Each spindle of a wood boring machine turns at 6,950 rpm in three 17 x 40 x 12 mm ball bearings, and this part keeps the inner ring of the front one 99 mm from those of the rear pair. The 17 mm shaft is relieved to 16 mm between its seats, which run on 2 mm past the bearings; the inner rings are 24.4 mm across at their faces, circlip lugs in the housing come in to a 28 mm circle, and an M16 x 1.5 nut clamps the whole stack. The rear pair's outer rings float on a wave spring that should stay 1.5 mm high, and eight spindles on 150 machines make 1,200 pieces a year.

This is a sleeve in the clamped stack, so its length and its end faces matter most. The 99 mm length sets the wave spring's height, and faces out of square would bend the shaft when the nut is tightened. I start from drawn C45 tube, which leaves little to cut, ream the bore and face both ends.

The outside is 22 mm. It stays within the inner rings' 24.4 mm faces, so it can't rub on anything that stands still, and it clears the circlip lugs by 3 mm. The section is 0.785 x (22² - 17.1²) = 150 mm², so each kilonewton of clamping adds only 7 N/mm².

The 17.1 mm bore slides over the shaft and is centred by the 2 mm of seat at each end. If the 0.12 kg sleeve sits 0.045 mm off centre, the pull at 728 rad/s is about 3 N.

CAD program (build123d, mm):

```python
"""Spindle spacer."""

from build123d import *

CUT = Mode.SUBTRACT
BEARINGS = {6002: (15, 32, 9), 6203: (17, 40, 12), 6204: (20, 47, 14), 6206: (30, 62, 16)}
HEAD_LENGTH = 140
_, HEAD_BORE, HEAD_BEARING = BEARINGS[6203]
CAP_SPIGOT = 2
NECK = 22
NOSE_BEARING_END, PAIR_END = CAP_SPIGOT + HEAD_BEARING, HEAD_LENGTH - CAP_SPIGOT - 1  # behind the housing's face
PAIR_Y = PAIR_END - 2 * HEAD_BEARING


def outline(points, plane=Plane.XY):
    """A polygon; a third number rounds that corner."""
    area = sum(a[0] * b[1] - b[0] * a[1] for a, b in zip(points, [*points[1:], points[0]]))
    with BuildSketch(plane) as sketch:
        Polygon(*[p[:2] for p in (points if area > 0 else points[::-1])], align=None)
        for u, v, radius in (p for p in points if len(p) == 3):
            fillet(sketch.vertices().sort_by_distance((u, v, 0))[0], radius)
    return sketch.sketch


def turned(profile, mode=Mode.ADD):
    """A body of revolution about z through (diameter, z), closed along the axis."""
    points = [(0, profile[0][1]), *[(d / 2, *rest) for d, *rest in profile], (0, profile[-1][1])]
    revolve(outline(points, Plane.XZ), Axis.Z, mode=mode)


def stepped(start, *steps, edge=0, mode=Mode.ADD):
    """Diameters along z, each (diameter, z of its end); edge chamfers both ends."""
    profile = [p for (d, z), z0 in zip(steps, [start, *[s[1] for s in steps]]) for p in ((d, z0), (d, z))]
    if edge:
        (d0, z0), (d1, z1), grow = profile[0], profile[-1], 2 * edge * (1 if mode == CUT else -1)
        profile = [(d0 + grow, z0), (d0, z0 + edge), *profile[1:-1], (d1, z1 - edge), (d1 + grow, z1)]
    turned(profile, mode)


bore = 17.1
outside = NECK
length = PAIR_Y - NOSE_BEARING_END

with BuildPart() as part:
    stepped(0, (outside, length))
    stepped(0, (bore, length), mode=CUT)

result = part.part
```
